This foot carries a robot's turning column. Datum: centre of the underside, x forward, z up, in mm.

- Floor: eight M24 on a 940 circle, ±8° about each diagonal, tightened from above.
- Reducer: spigot 440, face at z 225, twelve M16 on a 300 circle, screwed from below. Oil drains at (0, 190); lead it out sideways.
- Two connector boxes at x -410: M8 at y ±40 and ±195, z 141 and 265. Cables pass from there to the centre.
- Stop rod, 35 diameter, along y at x 328, z 276, held outside y ±154. A crash pushes 115 kN along it. The column's cast lug, 280 to 370 from the centre, sweeps round at z 302 and pushes a dog, 80 across, along the rod.
- Cable clamp M12 at (-56, 208, 170), facing down; earth M6 at (-290, 165, 172).
- Zero pin, 8 press fit, at radius 381, -120°, z 298.
- Conical cover, 868 to 784 across, z 100 to 318, 3 thick: five M6 at z 114, at 0°, ±70° and ±135°. Floor sheet 878, 3 thick: eight M5 on an 864 circle, heads no lower than the underside.
- Tilting moment 20 kNm.
- 1,500 yearly.

The tilting moment has to get from a 300 mm screw circle out to a 940 mm one. A flat floor between them would bend. A cone with a 16 mm wall carries the moment mostly as push and pull along its surface, and leaves room below for the cables.

Ductile iron is stiff, and gives rather than cracks if the stop is hit. The shape is hollow and has many bosses, so it is sand cast upright over a core, then milled from five sides: above, below, behind, left and right. The cover's five threads are drilled square to its slope, each from its own direction.

The reducer sits 6 mm deep in its spigot seat, on a flange 26 mm thick under the screw heads. Each pair of foot bolts has a recess, so that a socket goes straight down.

A flat rear wall takes both boxes, with one 210 x 84 mm window for their cables. The stop rod's ears are 30 mm thick, tied by a web and backed by two buttresses each. The rod holes may still yield locally in a crash, which needs a test.

The ears' tops lie at z 300, only 2 mm under the column's lug, and a sand casting of this height can be out by as much. So the ears are cast with 4 mm of stock on top, their taller buttresses with 3 mm, and both are milled to z 300 from above. The lug's underside is left as cast, and its own error could still close the gap: the column's designer is asked for 4 mm of stock there, and milling to z 302.

The part in build123d (millimetres):

```python
"""Base."""

import math
from dataclasses import dataclass
from functools import cache
from typing import NamedTuple
from build123d import *

X, Y, Z, O = Vector(1, 0, 0), Vector(0, 1, 0), Vector(0, 0, 1), Vector(0, 0, 0)
STOCK = 4  # on the machined faces of castings
DRAFT = 2
METRIC = {3: (0.5, 3.4, 5.5, 6.5, 2.5), 4: (0.7, 4.5, 7, 8, 3), 5: (0.8, 5.5, 8.5, 10, 4), 6: (1, 6.6, 10, 11, 5), 8: (1.25, 9, 13, 15, 6), 10: (1.5, 11, 16, 18, 8),
          12: (1.75, 13.5, 18, 20, 10), 16: (2, 17.5, 24, 26, 14), 20: (2.5, 22, 30, 33, 17), 24: (3, 26, 36, 40, 19)}
FINE = {8: 1, 10: 1, 12: 1.5, 16: 1.5}  # pitches of the oil and hydraulic ports (ISO 9974)
WASHERS = {6: (6.4, 12, 1.6), 10: (10.5, 20, 2), 16: (17, 30, 3), 24: (25, 44, 4)}


class Holes(NamedTuple):
    """Holes that go into a plane: drilled, tapped, reamed, or sunk with a flat floor."""
    plane: Plane
    spots: list
    d: float
    depth: float
    kind: str = "drilled"
    fine: bool = False

    @property
    def pitch(self):
        return 0 if self.kind != "tapped" else FINE[self.d] if self.fine else METRIC[self.d][0]


class Seat(NamedTuple):
    """A round seat, or with no depth a round face; all that stands over it up to `over` is cleared. lead: its chamfer."""
    plane: Plane
    d: float
    depth: float = 0
    lead: float = 0
    over: float = 2 * STOCK


class Flat(NamedTuple):
    """A milled face w x h with corners r, cleared up to `over`."""
    plane: Plane
    w: float
    h: float
    over: float = 3 * STOCK
    r: float = 25


def placed(frame, plane):
    return Plane(frame.location * plane.location)


class Bolts(NamedTuple):
    """Screws across a joint face: the plane looks toward their heads, which bear `grip` above it, or on a washer that lies there."""
    plane: Plane
    spots: list
    size: int
    length: float
    grip: float
    washer: tuple = (0, 0, 0)

    def on(self, frame):
        return self._replace(plane=placed(frame, self.plane))

    def places(self):
        return [self.plane.location * Pos(x, y, self.grip) for x, y in self.spots]

    def tapped(self, depth=None):
        return Holes(self.plane, self.spots, self.size, depth or self.length - self.grip - self.washer[2] + max(2, math.ceil(1.5 * METRIC[self.size][0])), "tapped")

    def clear(self, past=1):
        return Holes(self.plane.offset(self.grip), self.spots, METRIC[self.size][1], self.grip + past)

    def sunk(self, depth):
        return Holes(self.plane.offset(self.grip + depth), self.spots, max(METRIC[self.size][3], round(1.1 * self.washer[1])), depth, "sunk")


def polar(r, angle):
    return r * math.cos(math.radians(angle)), r * math.sin(math.radians(angle))


def circle(d, count, first=0):
    return [polar(d / 2, first + 360 * k / count) for k in range(count)]


def grid(xs, ys):
    return [(x, y) for x in xs for y in ys]


def port(plane, size, depth):
    return Holes(plane, [(0, 0)], size, depth, "tapped")


def oil_port(plane, size, depth):
    return port(plane, size, depth)._replace(fine=True)


FOREARM_L = 1100
FLANGE_X = 210


@dataclass(eq=False)
class Reducer:
    flange: float
    body: float
    carrier: float
    bore: float
    rear: float
    out: float
    case_bolts: Bolts
    out_spots: list
    out_size: int
    pins: int = 0
    sun: int = 0
    planet: int = 0

    def out_bolts(self, length, grip, *washer):
        return Bolts(Plane.XY.offset(self.out), self.out_spots, self.out_size, length, grip, *washer)


RV_A1 = Reducer(570, 500, 440, 110, 35, 75, Bolts(Plane.XY, circle(536, 16, 11.25), 16, 55, 30), circle(300, 12, 15), 16, 64, 192, 48)
CORD = 2
SQUEEZED = 0.8
FOOT_D, FOOT_T, BOLT_SEAT, FOOT_PCD = 1000, 30, 33, 940  # a 36 socket has room on each bolt, straight from above
PLATE_ANGLES, BOLT_SPREAD = (45, 135, 225, 315), 8
COVER_R, COVER_Z, COVER_T = (434, 392), (100, 318), 3
BASE_BACK, BASE_WALL_W, BASE_WALL_TOP = -410, 450, 300
CONE, CONE_INSIDE = [(408, 98), (234, 225)], [(246, 196), (420, 69)]  # (r, z) of the 16 mm cone that carries the A1 reducer on the foot ring
FLOOR_D, FLOOR_SUNK = 878, 8  # a sheet closes the base, and the cables' loop glides on it
FLOOR_BOLTS = Bolts(Plane(Z * FLOOR_SUNK, X, -Z), circle(864, 8, 22.5), 5, 12, 3)
A1_GEAR = Plane((0, 0, 300), -X, -Z)
A1_BOLTS = RV_A1.out_bolts(50, 26).on(A1_GEAR)
COVER_SLOPE = (COVER_R[0] - COVER_R[1]) / (COVER_Z[1] - COVER_Z[0])
COVER_SCREWS = [Plane((*polar(COVER_R[0] - 14 * COVER_SLOPE, a), COVER_Z[0] + 14), (*polar(1, a + 90), 0), (*polar(1, a), COVER_SLOPE)) for a in (-135, -70, 0, 70, 135)]
BOX_AT = [Plane((BASE_BACK, side * 150, 203), Y * -side, -X) for side in (1, -1)]  # +x of each looks to the middle
BOX_BOLTS = Bolts(Plane.XY, grid((-45, 110), (-62, 62)), 8, 20, 8, (8.7, 14, 1))  # on bonded seals
BASE_CLAMP = Plane((*polar(215, 105), 170), (*polar(1, 120), 0), -Z)
BASE_EARTH = Plane((-290, 165, 172), -Y, Z)
A1_DRAIN, DRAIN_PLUG = Plane((0, 190, A1_BOLTS.plane.origin.Z)), Plane((0, 290, 208), X, Y)  # A1's oil is let out through the carrier and the base's flange
STOP_ROD, STOP_ROD_D, STOP_EAR_T = Plane((328, 0, 276), X, Y), 35, 30
DOG, DOG_TRAVEL, RING_BUFFER, CRUSH_SLEEVE = (STOP_ROD_D + 0.1, 80, 36), 68, (STOP_ROD_D - 0.2, 46, 8), (STOP_ROD_D + 1, 43, 60)
STOP_EAR = DOG_TRAVEL + DOG[2] / 2 + RING_BUFFER[2] + CRUSH_SLEEVE[2]
STUD = 12
STUD_HOLE = 15
A3_GEAR = Plane((0, -115, 0), X, -Y)
ARM_NOSE = 345
HOUSING_D = (222, 190)
FORK_ROOT = -412
THIN_R = 103
FLANGE_D = 160
NOTCH_SHANK = (8, 7)
NOTCH_H = 6
FEELER_L = 28.5
FEELER_GAP = 1.5
GAUGE_OUT = NOTCH_H + FEELER_GAP + FEELER_L
STRAP_L, STRAP_T = 68, 8  # for the zero pins of other axes; this part uses only NOTCHES["A1"]
A4_STRAP = Plane((FORK_ROOT + 10, 0, STRAP_T - GAUGE_OUT - HOUSING_D[1] / 2), -X, -Z)
A6_STRAP = Plane((128, FLANGE_D / 2 + GAUGE_OUT - STRAP_T, 0), X, Y)
A3_EAR = (-130, 150)
NOTCHES = {"A1": Plane((*polar(381, -120), BASE_WALL_TOP - 2), (*polar(1, -120), 0), Z),
           "A2": Plane((238, -25, 0), Y, X),
           "A3": Plane((-A3_EAR[1], A3_GEAR.origin.Y, A3_EAR[0]), (-A3_EAR[1], 0, A3_EAR[0]), -Y),
           "A4": Plane((0, -HOUSING_D[1] / 2, FOREARM_L - ARM_NOSE + A4_STRAP.origin.X - STRAP_L), Z, -Y),
           "A5": Plane((THIN_R, -130, 0), Y, X),
           "A6": Plane((FLANGE_D / 2, 0, A6_STRAP.origin.X + STRAP_L - FLANGE_X), Z, X)}


def cut(*shapes):
    add(list(shapes), mode=Mode.SUBTRACT)


def rod(d, z0, z1, plane=Plane.XY, at=(0, 0)):
    return Solid.make_cylinder(d / 2, z1 - z0, placed(plane, Plane((*at, z0))))


def block(xs, ys, zs, plane=Plane.XY):
    return Solid.make_box(xs[1] - xs[0], ys[1] - ys[0], zs[1] - zs[0], placed(plane, Plane((xs[0], ys[0], zs[0]))))


def chamfered(outline):
    """An outline of (diameter, z), with each corner that has a third number chamfered by it."""
    points = []
    for before, here, after in zip(outline[-1:] + outline[:-1], outline, outline[1:] + outline[:1]):
        if len(here) == 2:
            points.append(here)
            continue
        for other in (before, after):
            share = here[2] / math.hypot((other[0] - here[0]) / 2, other[1] - here[1])
            points.append((here[0] + (other[0] - here[0]) * share, here[1] + (other[1] - here[1]) * share))
    return points


def half_section(outline):
    return Face(Wire.make_polygon([(d / 2, 0, z) for d, z in chamfered(outline)]))


def turned(outline, plane=Plane.XY):
    return plane.location * Solid.revolve(half_section(outline), 360, Axis.Z)


def closed(outside, inside=None):
    return outside + (inside[::-1] if inside else [(0, outside[-1][1]), (0, outside[0][1])])


def outline(corners):
    """A face through corners (x, y), or (x, y, radius) where they are rounded."""
    face = Face(Wire.make_polygon([c[:2] for c in corners]))
    for x, y, *radius in corners:
        if radius:
            face = face.fillet_2d(radius[0], [face.vertices().sort_by_distance((x, y, 0))[0]])
    return face if face.normal_at().Z > 0 else -face


def oblong(w, h, r, at=(0, 0)):
    return outline([(at[0] + a * w / 2, at[1] + b * h / 2, r) for a, b in ((-1, -1), (1, -1), (1, 1), (-1, 1))])


def hull(circles, grow=0.0):
    """The face that a band round circles (x, y, r), listed anticlockwise, encloses."""
    pairs = list(zip(circles, circles[1:] + circles[:1]))
    normals = [math.degrees(math.atan2(b[1] - a[1], b[0] - a[0]) - math.acos((a[2] - b[2]) / math.dist(a[:2], b[:2]))) for a, b in pairs]
    on = lambda c, angle: Vector(*c[:2]) + Vector(*polar(c[2] + grow, angle))
    edges = []
    for (a, b), now, following in zip(pairs, normals, normals[1:] + normals[:1]):
        edges += [Edge.make_line(on(a, now), on(b, now)), Edge.make_three_point_arc(on(b, now), on(b, now + (following - now) % 360 / 2), on(b, following))]
    return Face(Wire(edges))


def slab(circles, levels, plane=Plane.XY):
    """A drafted body on a hull: levels are (height, how far the outline has grown there)."""
    return Solid.make_loft([(plane.offset(z).location * hull(circles, grow)).outer_wire() for z, grow in levels], ruled=True)


def corners(xs, ys, r):
    return [(xs[0] + r, ys[0] + r, r), (xs[1] - r, ys[0] + r, r), (xs[1] - r, ys[1] - r, r), (xs[0] + r, ys[1] - r, r)]


def lean(height):
    return -abs(height) * math.tan(math.radians(DRAFT))


def boss(plane, d, depth, stock=STOCK):
    """A drafted boss under a plane, with stock above it."""
    return turned(closed([(d - 2 * lean(depth + stock), -depth), (d, stock)]), plane)


def hole(d, depth, kind, pitch):
    point = lambda size, z: [(size, -z), (0, -z - size / 2 * math.tan(math.radians(31)))]  # a 118 degree drill
    if kind == "tapped":
        return [(0, 1), (d, 1), (d, -depth), (d - pitch, -depth), *point(d - pitch, depth + 2 * pitch)]
    return [(0, 1), (d, 1), *([(d, -depth), (0, -depth)] if kind == "sunk" else point(d, depth))]


def removed(feature):
    """The metal that a machined feature takes away."""
    if isinstance(feature, Holes):
        return [turned(hole(feature.d, feature.depth, feature.kind, feature.pitch), placed(feature.plane, Plane((x, y, 0)))) for x, y in feature.spots]
    if isinstance(feature, Flat):
        return [feature.plane.location * Solid.extrude(oblong(feature.w, feature.h, feature.r), Z * feature.over)]
    plane, d, depth, lead, over = feature
    return [turned(closed([(d, -depth), *([(d, -lead), (d + 2 * lead, 0)] if lead else []), (d + 2 * lead, over)]), plane)]


def machine(features):
    for feature in features:
        cut(*removed(feature))


def spot(planes, size, depth, d=40, over=2 * STOCK, tap=port):
    return [feature for plane in planes for feature in (Seat(plane, d, over=over), tap(plane, size, depth))]


def notch_hole(axis):
    return Holes(NOTCHES[axis], [(0, 0)], NOTCH_SHANK[0], NOTCH_SHANK[1] + 1, "reamed")


FOOT_BOLTS = Bolts(Plane.XY, [polar(FOOT_PCD / 2, a + side * BOLT_SPREAD) for a in PLATE_ANGLES for side in (-1, 1)], 24, 60, BOLT_SEAT, WASHERS[24])
BASE_TOP = Plane.XY.offset(A1_BOLTS.plane.origin.Z + 6)
BASE_DRAINS = Holes(Plane.XY.offset(114), circle(780, 4, 45), 8, 30)  # they also hold the casting on the mill
BASE_CUTS = [Seat(Plane(O, X, -Z), FOOT_D + 10), Seat(Plane(O, X, -Z), FLOOR_D + 2, FLOOR_SUNK), FLOOR_BOLTS.tapped(FLOOR_BOLTS.length), A1_BOLTS.sunk(8), A1_BOLTS.clear(12), Seat(BASE_TOP, 490), Seat(BASE_TOP, RV_A1.carrier, 6, 1),
             *[Seat(Plane((*at, BOLT_SEAT)), 48) for at in FOOT_BOLTS.spots], FOOT_BOLTS.clear(), Holes(Plane.XY.offset(BOLT_SEAT + 3), [polar(FOOT_PCD / 2, a) for a in PLATE_ANGLES], 20, BOLT_SEAT + 4),
             *spot([BASE_CLAMP], STUD, STUD_HOLE, 50), *spot([BASE_EARTH], 6, 11),
             Flat(Plane((BASE_BACK, 0, 215), Y, -X), BASE_WALL_W + 70, 222, 55), *[BOX_BOLTS.on(at).tapped() for at in BOX_AT],
             *[port(at.offset(-COVER_T), 6, 11) for at in COVER_SCREWS], Seat(NOTCHES["A1"], 50), notch_hole("A1"),
             Seat(A1_DRAIN, 24, SQUEEZED * CORD, over=1), Holes(A1_DRAIN, [(0, 0)], 8, 18), *spot([DRAIN_PLUG], 16, 16, 56, tap=oil_port), Holes(DRAIN_PLUG, [(0, 0)], 10, 106),
             *[Holes(Plane(STOP_ROD.origin + Y * side * (STOP_EAR + STOP_EAR_T + 1), X, Y * side), [(0, 0)], STOP_ROD_D, STOP_EAR_T + 4, "reamed") for side in (1, -1)],
             *[Seat(Plane((STOP_ROD.origin.X, side * (STOP_EAR + STOP_EAR_T), A1_GEAR.origin.Z)), 140) for side in (1, -1)]]  # the ears' tops, 2 under the column's lug


def base_hollow():
    return turned(closed([(848, -STOCK), *[(2 * r + 6, z + 3) for r, z in CONE_INSIDE[::-1]]]))


@cache
def base_body():
    foot, ledge, top = FOOT_D / 2, COVER_R[0] - COVER_T - 0.6, BASE_TOP.origin.Z + STOCK
    x, z, web = STOP_ROD.origin.X, STOP_ROD.origin.Z, STOP_ROD.origin.Z - DOG[1] / 2 - 6
    with BuildPart() as part:
        with BuildSketch(Plane.XZ):  # foot ring, ledge for the cover, cone and flange
            add(outline([(424, -STOCK), (foot, -STOCK), (foot - 2, FOOT_T, 8), (COVER_R[0] + 8, COVER_Z[0], 5), (ledge, COVER_Z[0]), (ledge - 26 * COVER_SLOPE, COVER_Z[0] + 26),
                         (410, COVER_Z[0] + 26), (*CONE[0], 8), (*CONE[1], 6), (CONE[1][0] - 0.5, top), (122, top), (120, CONE_INSIDE[0][1]), *[(*p, 20) for p in CONE_INSIDE]]))
        revolve(axis=Axis.Z)
        add([boss(BASE_CLAMP, 36, 30), boss(BASE_EARTH, 24, 32)])
        for a in [a + side * 4 for a in PLATE_ANGLES for side in (-1, 1)]:  # recesses for the foot bolts
            cut(Rot(0, 0, a) * slab(corners((COVER_R[0] + 1, foot + 40), (-70, 70), 25), [(BOLT_SEAT + 3, -1.5), (COVER_Z[0] + 6, 0)]))
        cut(block((-foot, BASE_BACK - 4), (-foot, foot), (COVER_Z[0] + 12, top)))
        standing = [slab(corners((BASE_BACK - 8, BASE_BACK + 24), (-BASE_WALL_W / 2, BASE_WALL_W / 2), 10), [(45, 0.5), (BASE_WALL_TOP, -4)]),  # wall for the boxes
                    slab(corners((-18, 18), (236, DRAIN_PLUG.origin.Y + STOCK), 4), [(172, 1), (DRAIN_PLUG.origin.Z + 18, 0)]),
                    slab(corners((-18, 9), (-10, 10), 5), [(-195, 4), (STOCK, 0)], NOTCHES["A1"]),
                    slab(corners((x - 10, x + 10), (-STOP_EAR - 10, STOP_EAR + 10), 4), [(110, 2), (web, 0)])]  # the stop's web
        back, crown = STOP_EAR + STOP_EAR_T, A1_GEAR.origin.Z + STOCK
        ear = slab(corners((x - 56, x + 34), (STOP_EAR + 0.5, back), 5), [(105, 3), (z, 0), (crown, -0.5)])
        for (x0, x1), height, toe in (((x - 52, x - 28), crown - 1, 258), ((x - 12, x + 16), z - 24, 244)):  # two buttresses behind each ear
            levels = ((105, corners((x0 - 3, x1 + 3), (back - 14, toe), 4)), (height, corners((x0, x1), (back - 10, back + 16), 4)))
            ear += Solid.make_loft([(Pos(0, 0, level) * hull(plan)).outer_wire() for level, plan in levels], ruled=True)
        flare = lambda level, start, near, far: Wire.make_polygon([(x + w, y, level) for w, y in ((-near, start), (near, start), (far, STOP_EAR + 6), (-far, STOP_EAR + 6))])
        for levels in (((108, 30, 11, 31), (web, 31, 9, 29)), ((web - 2, STOP_EAR - 34, 19, 26), (z - 30, STOP_EAR - 1, 24, 25))):  # the web flares into each ear, and ramps up to it
            ear += Solid.make_loft([flare(*level) for level in levels], ruled=True)
        ear &= turned(closed(cover_cone(*COVER_Z, COVER_T + 3)))
        standing += [ear, ear.mirror(Plane.XZ)]
        add([shape - base_hollow() for shape in standing])
    return part.part


def base_room():
    """The cables' way through the rear wall and the cone."""
    wall = Plane((BASE_BACK, 0, BOX_AT[0].origin.Z), Y, X)
    return [slab(corners((-105, 105), (-42, 42), 30), [(-45, 0), (40, 0)], wall), slab(corners((-345, -228), (-70, 110), 45), [(110, 0), (224, 2)]) - rod(2 * CONE[1][0] + 8, 0, 300)]


def cover_cone(z0, z1, inset=0.0):
    return [(2 * (COVER_R[0] - (z - COVER_Z[0]) * COVER_SLOPE - inset * math.hypot(1, COVER_SLOPE)), z) for z in (z0, z1)]


with BuildPart() as part:
    add(base_body())
    cut(*base_room())
    machine([BASE_DRAINS, *BASE_CUTS])

result = part.part
```
